On the right rear corner of a wrapping machine's mast, a rail guides the film carriage from 36 mm above the floor to a joint at 1,735 mm. Nylon rollers, 57.6 mm across and 16 mm wide, run inside it, from 6 to 22 mm off its inboard face, and press fore and aft with up to 300 N; each sits on a pin 22 mm across that enters from outboard. Smaller rollers press inboard with 200 N on a face 28 mm from the inboard one, along a strip 12 to 28 mm behind the large rollers' axis. The mast's rear wall, to which the rail is fixed, lies 32 mm ahead of that axis, and 200 rails are needed a year.

Both sets of rollers can share one bent section: a lipped channel, open outboard, 64 mm wide and 28 mm deep with 15 mm lips. The large rollers run between its side walls, which are 58.7 mm apart inside, so they have about 1 mm of play. The small ones run on the rear lip, whose flat part bears about 10 mm of their 16 mm width; that is enough for 200 N. Between the lips 34 mm stay open, 6 mm more than the pin on each side.

I bend it from 2.66 mm S235, laser cut to a length of 1,699 mm. If 300 N spreads over some 60 mm of side wall, the wall bends with about 53 MPa. The 200 N on the rear lip act some 52 mm from the front wall, which is fixed to the mast, and over the same 60 mm they bend the channel's back with about 150 MPa. Both together make about 200 MPa, and S235 yields at 235. The inside bends have a radius of 2.66 mm, and the large rollers' treads lie just clear of them.

The rail is welded to the mast and powder coated with it. Nylon on paint needs no machined track.

The model, in build123d:

```python
"""Right lower rail. z runs up from its lower end, 36 mm above the floor, y outboard from its inboard face, and x to the rear from the large rollers' axis."""

from build123d import *

HOOD_T, COVER_T, LID_T, UPPER_T, SHEET_T, TRAY_T = 1.21, 1.52, 1.9, 2.28, 2.66, 3.42  # sheet gauges
TABLE_T = 4.76
PLATE_T = 6.35
BEND_R = {HOOD_T: 1.3, COVER_T: 1.6, LID_T: 1.9, UPPER_T: 2.28, SHEET_T: 2.66, TRAY_T: 4, TABLE_T: 5.6, PLATE_T: 10}  # inside radii
CLEAR = {3: 3.4, 4: 4.5, 5: 5.5, 6: 6.6, 8: 9, 10: 11, 12: 13.5}  # ISO 273 medium
SUNK_HEAD_D = {3: 6.72, 4: 8.96, 8: 17.92}  # ISO 10642
MAST_TAIL_Z = 36
MAST_SPLIT = 1735
RAIL_W, RAIL_H, RAIL_LIP = 64, 28, 15


def at_z(z):
    """Sketch in (x, y); grows toward +z."""
    return Plane.XY.offset(z)


def fold(plane, points, t, length, radii=None, mode=Mode.ADD):
    """Bent sheet: one face runs through the points, the metal lies to its left, and it grows from the plane."""
    near = [Vector(p) for p in points]
    ways = [(b - a).normalized() for a, b in zip(near, near[1:])]
    lefts = [Vector(-way.Y, way.X) for way in ways]
    far = [p + (a + b) * (t / (1 + a.dot(b))) for p, a, b in zip(near, lefts[:1] + lefts, lefts + lefts[-1:])]
    outer = [a.cross(b).Z > 0 for a, b in zip(ways, ways[1:])]
    radii = radii or [BEND_R[t]] * len(outer)
    with BuildSketch(plane) as section:
        with BuildLine():
            FilletPolyline(*near, radius=[r + t * out for r, out in zip(radii, outer)])
            FilletPolyline(*far, radius=[r + t * (not out) for r, out in zip(radii, outer)])
            Line(near[0], far[0])
            Line(near[-1], far[-1])
        make_face()
    extrude(section.sketch, length, dir=plane.z_dir, mode=mode)


def channel(width, height):
    return [(-width / 2, height), (-width / 2, 0), (width / 2, 0), (width / 2, height)]


def facing(at, way, x=None):
    """A place whose z axis points this way."""
    return Plane(at, x_dir=x, z_dir=way).location


length = MAST_SPLIT - MAST_TAIL_Z
screws = ()

with BuildPart() as lipped:
    fold(at_z(0), [(RAIL_LIP - RAIL_W / 2, RAIL_H), *channel(RAIL_W, RAIL_H), (RAIL_W / 2 - RAIL_LIP, RAIL_H)], SHEET_T, length)
    for x, z in screws:
        with Locations(facing((x, SHEET_T, z), (0, 1, 0))):
            CounterSinkHole(CLEAR[4] / 2, SUNK_HEAD_D[4] / 2, SHEET_T, 90)

result = lipped.part
```
